This is the middle body of a sealed servo motor. It holds the stator and joins the two ends. Stations run rearward from its front face. A flange closes that face with a 101.94 mm spigot, 7 mm long, and a rear housing closes the other at 208 mm with a 104.44 mm spigot. Both carry O-rings that stand 1 mm over the diameter of their registers before fitting.

The stator stack, 104.16 ± 0.011 mm across and 127 mm long, enters from the rear and starts at 44 mm. M5 screws reach up to 13 mm in: four in front on a 121 mm circle, 33.75° from the horizontal and every 90°, and four behind at (±31, ±49.6). A 3 mm dowel clocks each joint and is pressed 6 mm into this part, at (-51.5, 23.5) in front and (51.5, 23.5) behind. Seen from the rear, X runs right, Y up and angles counter-clockwise. Mounting bolts at (±52.75, ±52.75) need 12 mm free all round. The stator reacts 20 N m, and the wall reaches 120 °C. The outside is hosed daily. 1,000 are needed a year.

The section is constant, so I extrude it in 6063-T6 with the bore cored out, then saw, bore and paint it. End faces, bores and threads are masked from the paint: the tube is earthed through them, and the fits need bare metal. The outline is 114.3 mm across the flats, with the corners cut back for the bolts.

The stack is held by shrinkage alone, so no pin pierces the wall. A 104 mm JS7 seat gives at least 0.13 mm of interference. Heated to 150 °C, the tube opens by about 0.3 mm and the stack drops in. At 120 °C the loosest pair keeps 0.012 mm. With a 5.15 mm wall at mid-flat that still holds over 200 N m.

The front bore is 102 mm, so a 1 mm step stops the stack. The rear register is 104.5 mm, wider than the seat, so the stack can pass. All three are bored in one chucking to stay in line. Ramps at both mouths open 1.2 mm wider than the registers, so the O-rings enter without being cut.

The model, in build123d:

```python
"""Housing tube."""

import math
from build123d import *

EDGE = 0.3  # broken edge
FLANGE_T = 13
SCREW_CIRCLE, SCREW_ANGLE = 121, 33.75
SCREW_D = 5
SCREW_PITCH = 0.8
DOWEL_AT = (51.5, 23.5)
DOWEL_D = 3
DOWEL_IN = 6
FRONT_DOWEL_AT = (-DOWEL_AT[0], DOWEL_AT[1])
BODY, FLAT, RELIEF_R, CORNER_R = 114.3, 78, 8, 0.5
GROOVES, GROOVE_W, GROOVE_DEPTH = (-29.2, -21.3, 21.3, 29.2), 1.6, 1.6
TUBE_L = 208
FRONT_REGISTER, STATOR_SEAT, REAR_REGISTER, REAR_REGISTER_L = 102, 104, 104.5, 9
RAMP_L, RAMP_H = 1.2, 0.6  # lead-in for the O-rings
UNDERCUT_W, UNDERCUT = 2, 0.3  # relief at shoulders
PORT_DEPTH = 16
DOWEL_SEAT = DOWEL_IN + 1
TIE_A, TIE_B = 31, 49.6  # screws of the rear housing
STACK_Z = 57
BASE = (Align.CENTER, Align.CENTER, Align.MIN)
CUT = Mode.SUBTRACT


def polar(radius, angle):
    return radius * math.cos(math.radians(angle)), radius * math.sin(math.radians(angle))


FLANGE_SCREWS = [polar(SCREW_CIRCLE / 2, SCREW_ANGLE + 90 * i) for i in range(4)]
HOUSING_SCREWS = [(i * TIE_A, j * TIE_B) for i, j in ((1, 1), (-1, 1), (-1, -1), (1, -1))]


def round_step(d, start, end, mode=Mode.ADD, at=((0, 0),)):
    """A cylinder along Z in the part that is being built."""
    with Locations(*[(x, y, start) for x, y in at]):
        Cylinder(d / 2, end - start, align=BASE, mode=mode)


def taper(d_start, d_end, start, end, mode=Mode.ADD, at=((0, 0),)):
    with Locations(*[(x, y, start) for x, y in at]):
        Cone(d_start / 2, d_end / 2, end - start, align=BASE, mode=mode)


def blind_holes(at, face, way, d, depth, pitch=0):
    """Chamfered holes in the face at that height, going up (way 1) or down (-1). A tapped one is drilled three pitches deeper."""
    core, floor = d - pitch, depth + 3 * pitch
    with Locations(*[Location((x, y, face), (0 if way > 0 else 180, 0, 0)) for x, y in at]):
        taper(d + 2 * EDGE, d, 0, EDGE, CUT)
        round_step(d, 0, depth, CUT)
        round_step(core, 0, floor, CUT)
        taper(core, 0, floor, floor + 0.18 * core, CUT)


def body_section(grooved=False):
    """The extruded outline: a square with four corner reliefs that let a spanner reach the mounting bolts."""
    with BuildSketch() as section:
        Rectangle(BODY, FLAT)
        Rectangle(FLAT, BODY)
        corners = section.vertices().group_by(lambda v: round(math.hypot(v.X, v.Y), 3))
        fillet(corners[0], RELIEF_R)
        fillet([v for v in section.vertices() if math.hypot(v.X, v.Y) > math.hypot(BODY, FLAT) / 2 - 0.01], CORNER_R)
        if grooved:
            with PolarLocations(BODY / 2, 4), Locations(*[(0, y) for y in GROOVES]):
                RectangleRounded(2 * GROOVE_DEPTH, GROOVE_W, CORNER_R, mode=CUT)
    return section.sketch


shoulder, register = STACK_Z - FLANGE_T, TUBE_L - REAR_REGISTER_L
with BuildPart() as tube:
    extrude(body_section(grooved=True), TUBE_L)
    round_step(FRONT_REGISTER, 0, shoulder, CUT)
    round_step(STATOR_SEAT, shoulder, register, CUT)
    round_step(STATOR_SEAT + 2 * UNDERCUT, shoulder, shoulder + UNDERCUT_W, CUT)
    round_step(REAR_REGISTER, register, TUBE_L, CUT)
    taper(STATOR_SEAT, REAR_REGISTER, register - RAMP_L, register, CUT)
    taper(FRONT_REGISTER + 2 * RAMP_H, FRONT_REGISTER, 0, RAMP_L, CUT)
    taper(REAR_REGISTER, REAR_REGISTER + 2 * RAMP_H, TUBE_L - RAMP_L, TUBE_L, CUT)
    for screws, dowel, face, way in ((FLANGE_SCREWS, FRONT_DOWEL_AT, 0, 1), (HOUSING_SCREWS, DOWEL_AT, TUBE_L, -1)):
        blind_holes(screws, face, way, SCREW_D, PORT_DEPTH, SCREW_PITCH)
        blind_holes([dowel], face, way, DOWEL_D, DOWEL_SEAT)

result = tube.part
```
